A goalkeeper robot's blocking frame stands on two tubular posts. Each needs a foot that joins it to the deck; 12 feet a year.

Datum: deck top on the post's axis; x forward, y inward.
- Post: square tube 20 x 20 x 2 mm, inner corners 1 mm radius. Its end stands 9.5 mm above the deck. It has 5.5 mm holes in its outward wall, 20 and 38 mm up, for M5 screws.
- Deck: 8 mm aluminium on a 12 mm steel plate, tapped M6 at x = ±16, y = 3.
- The deck ends at y = -12. A cable tie's head begins at x = 22.5.
- A ball shot against the frame's top puts 160 N m, fore and aft, on the root of the joint.
- Lifting the robot adds 200 N upward.
- The post must lift off for service once its screws are out.

The tube leaves only a 16 mm square for whatever carries 160 N m. A solid plug of 15.7 mm has about 620 mm³ of section modulus, so the root sees 160,000 / 620 = 258 MPa before any notch effect. Mild steel would yield. The foot is milled in one piece from 42CrMo4, then quenched and tempered to 30 HRC and zinc plated.

A 2 mm round at the root softens the notch. The stress peak there is estimated at 590 MPa and still has to be tested. The tube's end stands 1.5 mm above the 8 mm flange, but the round is 2 mm high and at that height still 0.06 mm proud of the plug. As drawn, the tube has no chamfer, and its edge therefore bears on the round as soon as its screws or a shot take up the 0.15 mm of play on one side. A smaller round or a thinner flange would avoid that, but raise the stress peak. The post's designer is therefore asked for a 1 mm x 45° chamfer on the inner edge of each tube's lower end, which must be cut before the posts are fitted. It reaches up to 1.5 + 1 = 2.5 mm above the flange, 0.5 mm past the top of the round.

The plug is 60 mm long, which spreads the moment along the tube. Its M5 threads run across at mid-width, where fore-and-aft bending is near zero.

The flange is 44 x 22 mm and ends 1 mm inside the deck's edge. When it tips about one end, the far M6 screw pulls with 160 N m / 38 mm = 4.2 kN.

The part in CadQuery (millimetres):

```python
"""Post foot."""

import cadquery as cq

FOOT_L = 44
FOOT_W = 22
FOOT_T = 8
FOOT_SCREW_X = 16
FOOT_SCREW_IN = 3
PLUG_W = 15.7
FOOT_PLUG_L = 60
PLUG_ROOT_R = 2  # the tube's inner edge needs a 1 mm chamfer to clear it
TUBE_SCREWS = (12, 30)  # above the flange's top
CLEAR = {3: 3.4, 4: 4.5, 5: 5.5, 6: 6.6}

SIDES = (-1, 1)  # the flange's two ends, along x

plug = (
    cq.Workplane("XY", origin=(0, 0, FOOT_T))
    .rect(PLUG_W, PLUG_W)
    .extrude(FOOT_PLUG_L)
    .edges("|Z")
    .fillet(2)
)

foot = (
    cq.Workplane("XY")
    .rect(FOOT_L, FOOT_W)
    .extrude(FOOT_T)
    .edges("|Z")
    .fillet(4)
    .union(plug)
)

# the plug's root
foot = foot.edges(
    cq.selectors.BoxSelector(
        (-PLUG_W / 2 - 0.1, -PLUG_W / 2 - 0.1, FOOT_T - 0.1),
        (PLUG_W / 2 + 0.1, PLUG_W / 2 + 0.1, FOOT_T + 0.1),
    )
).fillet(PLUG_ROOT_R)
foot = foot.faces(">Z").edges().chamfer(0.8)

# M6 clearance holes in the flange
foot = (
    foot.copyWorkplane(cq.Workplane("XY", origin=(0, 0, FOOT_T)))
    .pushPoints([(s * FOOT_SCREW_X, FOOT_SCREW_IN) for s in SIDES])
    .hole(CLEAR[6])
)

# M5 threads through the plug, at their major diameter
foot = (
    foot.copyWorkplane(cq.Workplane("XZ", origin=(0, -PLUG_W / 2, FOOT_T)))
    .pushPoints([(0, z) for z in TUBE_SCREWS])
    .hole(5)
)

result = foot
```
